This is the rear half of a drive box worn on the back. It comes off for service and takes the knocks from chairs and door frames. Indoor use.

Positions are from the bottom centre of the box, depths from the back plate.

- Outline 200 x 190 mm, corners 7 mm, from the seam at depth 15 to depth 62. The front half has a lip 2.5 mm high, its outside 1.4 mm in from the outline. On both sides it is cut away from height 80.7 to 128.3.
- Four M4 threads in the drives' rear faces, at depth 56, 51 mm either side, heights 17 and 163. Heads must not stand proud.
- On each side a 6 mm steel tube rises at depth 32, about 92 mm from the middle at height 83. It bends outward, leans 27° there and ends just outside the outline, about 101 mm from the middle at height 97. A sheath 8 mm across its end fitting leaves there and needs open room up to height 126. The tube stays in place when the lid comes off.
- A rocker switch (cut-out 19.2 x 13 mm) and an M8 charging socket, reachable from behind.
- 100 a year.

What decides this lid is that it must pass over two fixed tubes. Each side has a well 25 mm deep from the seam, 23 mm inward and 43 mm high, with 2 mm walls. Its floor has an 8.4 mm slot open to the seam, so the tube slides in as the lid goes on.

It is printed in ABS with its back on the bed; only the wells and the screws' four counterbores need supports. Walls are 2.6 mm and the back 2 mm. The outer edge has a 3 mm bevel against knocks. That alone would leave 1.1 mm at the inner corner, so a 2 mm chamfer inside brings it back to about 2.5 mm.

Four 13 mm bosses reach the drives' faces, so the M4 screws do not bend the back. Their heads sink into 2.5 mm counterbores. At the seam the wall is thinned to 1.2 mm over 2.8 mm of depth, which takes the front half's lip with 0.2 mm to spare. Switch and socket sit low in the two rear corners.

CAD program (CadQuery, mm):

```python
"""Box lid."""

import math
import cadquery as cq

CLEAR = {2.5: 2.9, 3: 3.4, 4: 4.5, 5: 5.5}  # ISO 273 medium
BOX_W, BOX_H, BOX_D, BOX_R, BOX_BEVEL = 200, 190, 62, 7, 3
BOX_WALL, BOX_FLOOR, BOX_SEAM, BOX_LIP = 2.6, 2, 15, 1.2
LID_SEAT = 2.5  # the lid's screws lie this deep
WELL_Z, WELL_H, WELL_D, WELL_BACK = 83, 43, 23, 40  # the recess from which each Bowden cable leaves
PANEL_Y, PANEL_Z = 85, 26  # main switch and charging socket
CHASSIS_X = 3
CHASSIS_T = 5
DRIVE_Y, DRIVE_HALF = 58, 24
DRIVE_X = CHASSIS_X + CHASSIS_T + DRIVE_HALF
BLOCK_T = 14
BOTTOM_Z = 10
TOP_Z = 156
MOUNT_X = (7, 20)
TOWER_H = 32
IDLER_R = 14
SOCKET_BORE = (6.1, 5)  # for sheath and elbow: diameter and depth
ELBOW_D = 6
ELBOW_RISE = 19
ELBOW_R = 60
ELBOW_Z = BOTTOM_Z + TOWER_H - SOCKET_BORE[1]


def block(x, y, z):
    """A box between two values on each axis."""
    size = [abs(b - a) for a, b in (x, y, z)]
    return cq.Workplane("XY", origin=(min(x), min(y), min(z))).box(*size, centered=False)


def box_slice(inset, near, far):
    """The box's outline, inset, from near to far behind the back plate."""
    return (
        cq.Workplane("YZ", origin=(-far, 0, BOX_H / 2))
        .rect(BOX_W - 2 * inset, BOX_H - 2 * inset)
        .extrude(far - near)
        .edges("|X")
        .fillet(BOX_R - inset)
    )


def block_holes(x):
    """Where the drives' four threads lie, x inward of DRIVE_Y: (y, z)."""
    return [(side * (DRIVE_Y - x), z + BLOCK_T / 2) for side in (-1, 1) for z in (BOTTOM_Z, TOP_Z)]


def rods(points, d, length):
    """Cylinders from the lid's outer face inward, at points (y, z)."""
    return cq.Workplane("YZ", origin=(-BOX_D, 0, 0)).pushPoints(points).circle(d / 2).extrude(length)


edge, bent = BOX_W / 2, ELBOW_R - math.sqrt(ELBOW_R**2 - (WELL_Z - 1 - ELBOW_Z - ELBOW_RISE) ** 2)

lid = box_slice(0, BOX_SEAM, BOX_D).faces("<X").edges().chamfer(BOX_BEVEL)
lid = lid.cut(box_slice(BOX_WALL, BOX_SEAM, BOX_D - BOX_FLOOR).faces("<X").edges().chamfer(2))
lid = lid.cut(box_slice(BOX_LIP, BOX_SEAM, BOX_SEAM + 2.8))

for side in (-1, 1):
    lid = lid.union(
        block((-BOX_SEAM, -WELL_BACK - 2), (side * (edge - WELL_D - 2), side * (edge - 0.5)), (WELL_Z - 2, WELL_Z + WELL_H + 2))
    )
    lid = lid.cut(block((-BOX_SEAM, -WELL_BACK), (side * (edge - WELL_D), side * edge), (WELL_Z, WELL_Z + WELL_H)))
    slot = (  # the elbow slides in here as the lid goes on
        cq.Workplane("XY", origin=(BOX_SEAM - DRIVE_X, side * (DRIVE_Y + 2 * IDLER_R + bent), WELL_Z))
        .slot2D(2 * BOX_SEAM + 6 + ELBOW_D + 2.4, ELBOW_D + 2.4)
        .extrude(-2)
    )
    lid = lid.cut(slot)

screws = block_holes(MOUNT_X[0])
lid = (
    lid.union(rods(screws, 13, BOX_D - DRIVE_X - DRIVE_HALF))
    .cut(rods(screws, 8.4, LID_SEAT))
    .cut(rods(screws, CLEAR[4], BOX_D - DRIVE_X - DRIVE_HALF))
)

lid = lid.cut(
    block((-BOX_D, BOX_FLOOR - BOX_D), (-PANEL_Y - 6.5, -PANEL_Y + 6.5), (PANEL_Z - 9.6, PANEL_Z + 9.6))
)  # rocker switch, 19.2 x 13 cut-out
lid = lid.cut(rods([(PANEL_Y, PANEL_Z)], 8.3, BOX_FLOOR))  # 5.5 x 2.1 charging socket, M8

result = lid
```
